Four pivots of a lifting link need a piece that joins a folded sheet ear to the end of a pivot axle. That makes 800 a year.

Measure from the ear's outer face. The ear is 3 mm aluminium with a reamed 11 mm hole. The axle is 8 mm steel, its end flush with that face and tapped M5 for a countersunk screw. The inner ring of a ball bearing sits on the axle with its face 4.5 mm inside the datum; the ring is 12.5 mm outside.

The piece carries up to 1300 N across the axle into the ear. It must also keep the inner ring from wandering along the axle, but must never squeeze the bearing when the screw is tightened. Hands pass close by, so nothing sharp should stand out.

Tightening must not load the bearing, so the screw pulls the thimble's floor against the end of the axle. The skirt is 4.4 mm long and stops 0.1 short of the inner ring. It locates the ring without pinching it, and its 10.97 mm diameter keeps it off the bearing's shield.

The skirt fills the 11 mm hole, which spreads the load in the soft sheet: 1300 / (11 x 3) = 39 MPa, against 54 if the 8 mm axle bore on it directly. The bore is 8.03 for a sliding fit.

It is turned from C45 and blackened. The 17 mm head holds the ear from outside. It is 3.5 thick, deep enough to sink the M5 screw, and its rim is chamfered by 1 mm.

CAD program (build123d, mm):

```python
"""Pivot thimble. Goes through the upper channel's ear onto the axle's end, and locates the inner ring. z = 0 is the underside of the head."""

from build123d import *

LEAD = 0.5  # lead-in of bores and shaft ends
SLIP = 0.03
CLEAR = {5: 5.5, 6: 6.6, 8: 9}
SHEET = 3
PIVOT_BEARING = 8, 22, 7, 12.5  # F608
BEARING_FLANGE_T = 1.5
CHEEK_IN, CHEEK_T, CHEEK_ROOM = 25, 5, 3
CHEEK_OUT = CHEEK_IN + CHEEK_T
UPPER_IN = CHEEK_OUT + CHEEK_ROOM
UPPER_OUT = UPPER_IN + SHEET
PIVOT_HEAD = 17
THIMBLE_D, THIMBLE_T, THIMBLE_SINK, THIMBLE_PLAY = 11, 3.5, 11.2, 0.1
THIMBLE_L = UPPER_OUT - CHEEK_OUT - BEARING_FLANGE_T - THIMBLE_PLAY


def outline(corners):
    """A closed sketch through (x, y) corners; a third number rounds that corner."""
    with BuildSketch(mode=Mode.PRIVATE) as sketch:
        with BuildLine():
            Polyline([c[:2] for c in corners], close=True)
        make_face()
        for x, y, *radius in corners:
            if radius:
                fillet(sketch.vertices().sort_by_distance((x, y, 0))[0], radius[0])
    face = sketch.sketch.face()
    return face if face.normal_at().Z > 0 else -face


def half_section(corners):
    """The (radius, z) section of a round piece, ready to revolve."""
    return Plane.XZ * outline(corners)


r, bore, head = (THIMBLE_D - SLIP) / 2, (PIVOT_BEARING[0] + SLIP) / 2, PIVOT_HEAD / 2
with BuildPart() as thimble:
    revolve(half_section([(0, 0), (bore, 0), (bore, -THIMBLE_L), (r - LEAD, -THIMBLE_L), (r, LEAD - THIMBLE_L), (r, 0), (head, 0), (head, THIMBLE_T - 1), (head - 1, THIMBLE_T), (0, THIMBLE_T)]))
    with Locations((0, 0, THIMBLE_T)):
        CounterSinkHole(CLEAR[5] / 2, THIMBLE_SINK / 2, THIMBLE_T, 90)

result = thimble.part
```
